The one turning shaft of a servo motor, from load to position sensor. Datum: mounting face z = 0, load toward +z.

- Load: end 32 k6 by 58, M10 centre thread; 1,800 N radially at z = 29, 84 N m.
- Seal lip for 35 at z = -5 to -12, in coolant splash.
- Front bearing: bore 35, z = -19 to -36, pressed on from the front; a 1.5 retaining ring in front.
- Rotor core and two balancing rings: bores about 40, z = -51 to -223, fitted from the rear.
- Brake hub: bore 30, from z = -255 rearward, 30 N m through a key 8 x 7 x 28 centred at z = -274.
- Rear bearing: bore 30, z = -302.5 to -318.5, then an M30 x 1.5 nut, 7 thick.
- Sensor: 9.25 taper, 1:10, 11 long, drawn in by an M5 screw that reaches 21 deep, at z = -326.
- 4,000 a year.

Pieces arrive from both ends, so the shaft is thickest near the front and steps down both ways from a 44 mm collar. The collar stops the front bearing on one side and the rotor on the other. It is turned from C45 bar, which can be hardened locally for the seal's lip, then ground on every seat.

The core's seat is 40.06, a shrink fit that needs no key. Bearing seats are 0.016 over size. The seal's track is 34.94, so the bearing slides over it without scoring. Both bearing seats begin with a 0.3 chamfer, at z = -19 behind the ring's groove and at z = -317 ahead of the thread's relief: pressed over a sharp edge there, a bearing can shave off some of the 0.016 that holds it.

The retaining ring's groove, 33 across, is the weakest loaded section: 1,800 N × 47 mm gives about 24 MPa in bending, and 84 N m adds 12 MPa in torsion. That leaves C45 plenty even with the groove's notch.

At the rear a shoulder backs the brake's hub, so one nut clamps hub and bearing together. A relief ends the thread, and the taper socket sits in the end face.

The part in build123d (millimetres):

```python
"""Shaft. z = 0 is the shoulder of the shaft end, level with the mounting face."""

import functools
import math
from build123d import *

TAP_DRILL = {2.5: 2.05, 3: 2.5, 4: 3.3, 5: 4.2, 6: 5.0, 8: 6.8, 10: 8.5}
DRILL_POINT = 140
LEAD_IN = 0.5
FLANGE_T = 18
FRONT_BEARING = (35, 72, 17)  # 6207; its outer ring floats against the wave spring
FRONT_BEARING_AT = 19
FRONT_BEARING_END = FRONT_BEARING_AT + FRONT_BEARING[2]
TUBE_L = 302
SHIELD_X = -FLANGE_T - TUBE_L
REAR_BEARING = (30, 62, 16)  # 6206; it locates the rotor, beside brake and encoder
REAR_HUB_L = 20
REAR_BEARING_AT = 1.5
STACK_X, STACK_L = -57, 160
CORE_BORE = 40
CORE_PRESS = 0.06
BALANCE_T = 6
BRAKE_L = 45
KEY_W = 8
KEY_H = 7
KEY_L = 28
KEY_DEPTH = 4
KEY_AT = 26
KEY_PRESS = 0.03
NUT_RELIEF_D = 27.7
NUT_RELIEF_W = 3
BRAKE_X = SHIELD_X + REAR_HUB_L
TAPER_D, TAPER_L, TAPER = 9.25, 11, 0.1
SHAFT_END_D, SHAFT_END_L, CENTRE_THREAD, CENTRE_DEPTH, CENTRE_CONE_D = 32, 58, 24, 30, 14.9
SHAFT_REAR_X, COLLAR_D, NECK_D = SHIELD_X - 6, 44, 38.5
BEARING_PRESS = 0.016  # m5
SEAT_CHAMFER = 0.3  # on the edge where each bearing is pressed on
SEAL_TRACK_D = 34.94  # h11, so that the bearing passes without scoring it
CLIP_GROOVE_D = 33
CLIP_GROOVE_W = 1.6
ENCODER_THREAD, ENCODER_DEPTH = 25, 28


def lean(height, degrees):
    return height * math.tan(math.radians(degrees))


def half_section(*corners, plane=Plane.XZ):
    """A closed outline through (radius, z) or (radius, z, corner radius)."""
    with BuildSketch(plane) as section:
        Polygon(*[corner[:2] for corner in corners], align=None)
        for corner in corners:
            if len(corner) == 3:
                fillet(section.vertices().sort_by_distance((*corner[:2], 0))[0], corner[2])
    return section.sketch


def ring_section(inner_d, outer_d, z0, z1):
    return half_section((inner_d / 2, z0), (outer_d / 2, z0), (outer_d / 2, z1), (inner_d / 2, z1))


@functools.cache
def tapped_hole(size, thread, depth):
    """The room of a blind tapped hole that goes down from z = 0."""
    core = TAP_DRILL[size] / 2
    with BuildPart() as hole:
        revolve(half_section((0, 0), (size / 2, 0), (size / 2, -thread), (core, -thread), (core, -depth),
                             (0, -depth - lean(core, 90 - DRILL_POINT / 2))), Axis.Z)
    return hole.part


def shaft_steps():
    """Each diameter with the place where it begins and ends, from the shaft end back."""
    core_from, core_to = STACK_X + BALANCE_T, STACK_X - STACK_L - BALANCE_T - 1
    brake, thread = BRAKE_X + BRAKE_L, SHIELD_X + REAR_BEARING_AT
    return [(SHAFT_END_D + 0.01, SHAFT_END_L, 0), (FRONT_BEARING[0] + BEARING_PRESS, 0, -FRONT_BEARING_END), (COLLAR_D, -FRONT_BEARING_END, core_from),
            (CORE_BORE + CORE_PRESS, core_from, core_to), (NECK_D, core_to, brake), (REAR_BEARING[0] + BEARING_PRESS, brake, thread),
            (REAR_BEARING[0], thread, SHAFT_REAR_X)]


def shaft_outline():
    """The steps as (radius, z), with most outer edges chamfered; the bearing seats' entry edges follow once groove and relief are cut."""
    outline = []
    for d, front, back in shaft_steps():
        r, edge = d / 2, 1 if front > 0 else 0.4
        outline += [(r - edge, front), (r, front - edge)] if d <= COLLAR_D and back > STACK_X else [(r, front)]
        outline += [(r, back + 0.4), (r - 0.4, back)] if back < STACK_X and back != SHIELD_X + REAR_BEARING_AT else [(r, back)]
    return outline


def parallel_key(width):
    with BuildPart() as key:
        with BuildSketch(Plane.YZ.offset(REAR_BEARING[0] / 2 - KEY_DEPTH)):
            with Locations((0, KEY_AT)):
                SlotCenterToCenter(KEY_L - KEY_W, width, rotation=90)
        extrude(amount=KEY_H)
    return key.part


keyseat = parallel_key(KEY_W - KEY_PRESS)
with BuildPart() as shaft:
    revolve(half_section((0, SHAFT_END_L), *shaft_outline(), (0, SHAFT_REAR_X)), Axis.Z)
    revolve(ring_section(SEAL_TRACK_D, COLLAR_D, -FRONT_BEARING_AT, 0), Axis.Z, mode=Mode.SUBTRACT)
    revolve(ring_section(CLIP_GROOVE_D, COLLAR_D, -FRONT_BEARING_AT, CLIP_GROOVE_W - FRONT_BEARING_AT), Axis.Z, mode=Mode.SUBTRACT)
    # Relief of the lock nut's M30 x 1.5, and the brake's keyseat
    thread = SHIELD_X + REAR_BEARING_AT
    revolve(ring_section(NUT_RELIEF_D, COLLAR_D, thread - NUT_RELIEF_W / 2, thread + NUT_RELIEF_W / 2), Axis.Z, mode=Mode.SUBTRACT)
    # Beside groove and relief, a chamfer leads each bearing onto its seat
    for bearing, z, way in ((FRONT_BEARING, -FRONT_BEARING_AT, -1), (REAR_BEARING, thread + NUT_RELIEF_W / 2, 1)):
        r = (bearing[0] + BEARING_PRESS) / 2
        revolve(half_section((r - SEAT_CHAMFER, z), (r + SEAT_CHAMFER, z), (r + SEAT_CHAMFER, z + 2 * way * SEAT_CHAMFER)), Axis.Z, mode=Mode.SUBTRACT)
    with Locations((0, 0, BRAKE_X)):
        add(keyseat, mode=Mode.SUBTRACT)
    with Locations((0, 0, SHAFT_END_L)):
        add(tapped_hole(10, CENTRE_THREAD, CENTRE_DEPTH), mode=Mode.SUBTRACT)
        CounterSinkHole(TAP_DRILL[10] / 2, CENTRE_CONE_D / 2, 8, counter_sink_angle=60)
    # 1:10 taper socket and draw thread for the encoder
    small = (TAPER_D - TAPER * (TAPER_L + 1)) / 2
    revolve(half_section((0, SHAFT_REAR_X), (TAPER_D / 2 + LEAD_IN, SHAFT_REAR_X), (TAPER_D / 2 - TAPER / 2, SHAFT_REAR_X + 1), (small, SHAFT_REAR_X + TAPER_L + 1),
                         (0, SHAFT_REAR_X + TAPER_L + 1)), Axis.Z, mode=Mode.SUBTRACT)
    with Locations(Location((0, 0, SHAFT_REAR_X), (180, 0, 0))):
        add(tapped_hole(5, ENCODER_THREAD, ENCODER_DEPTH), mode=Mode.SUBTRACT)

result = shaft.part
```
